Two of these carry the motor of a coconut grater across the open top of its stand; design one. Take the middle of the stand as datum, with the frame's top face as height zero.

- The frame's front and rear members offer flat steel flanges from 120.5 to 152.5 mm either side of the middle.
- The motor's feet take M8 bolts in two rows 125 mm apart, one row per bearer. In each row the bolts lie 70 mm in front of the middle and 30 behind it.
- The motor's axis is 80 mm above the underside of its feet. Its round fan cowl, 89 mm in radius, hangs between the rows and reaches 133 mm behind the middle, so it passes over the rear flange.

Motor and attached parts weigh about 12 kg. The operator pushes along the axis with 40 N, and the motor stalls at 6.5 N m. Quantity: 3,000 a year.

The cowl settles the thickness. Its radius is 89 mm against an axis height of 80, so it hangs 9 mm below the feet and would foul the rear flange if they sat at frame level. A 12 mm flat bar lifts its lowest point 3 mm above the frame's top, with no packing.

Strength asks for much less. Even with the whole 12 kg at mid-span on one bar, 118 N × 241 mm / 4 = 7.1 N m gives about 14 MPa through a bolt hole.

The bar is 30 mm wide. That seats an M8 head and leaves 8.5 mm beside the cowl at foot level. At 280 mm long it lies 19.5 mm onto each flange, with room for a weld. The two 9 mm holes are drilled in a jig, 70 mm and 30 mm from the middle. S235 flat bar, sawn square, welds to the frame and is painted with it.

The model, in CadQuery:

```python
"""Motor bearer. Origin: middle of its underside, 62.5 mm to the side of the stand's middle; the front is toward -X."""

import cadquery as cq

BEARER_L, BEARER_W, BEARER_T, BEARER_HOLE = 280, 30, 12, 9  # two flat bars on the frame carry the motor
MOTOR_X = -120
FOOT_B = 100
FOOT_C = 50
BEARER_HOLES = [(MOTOR_X + FOOT_C + x, 0) for x in (0, FOOT_B)]

result = (
    cq.Workplane("XY")
    .rect(BEARER_L, BEARER_W)
    .extrude(BEARER_T)
    .faces(">Z")
    .workplane(origin=(0, 0, BEARER_T))
    .pushPoints(BEARER_HOLES)
    .hole(BEARER_HOLE)
)
```
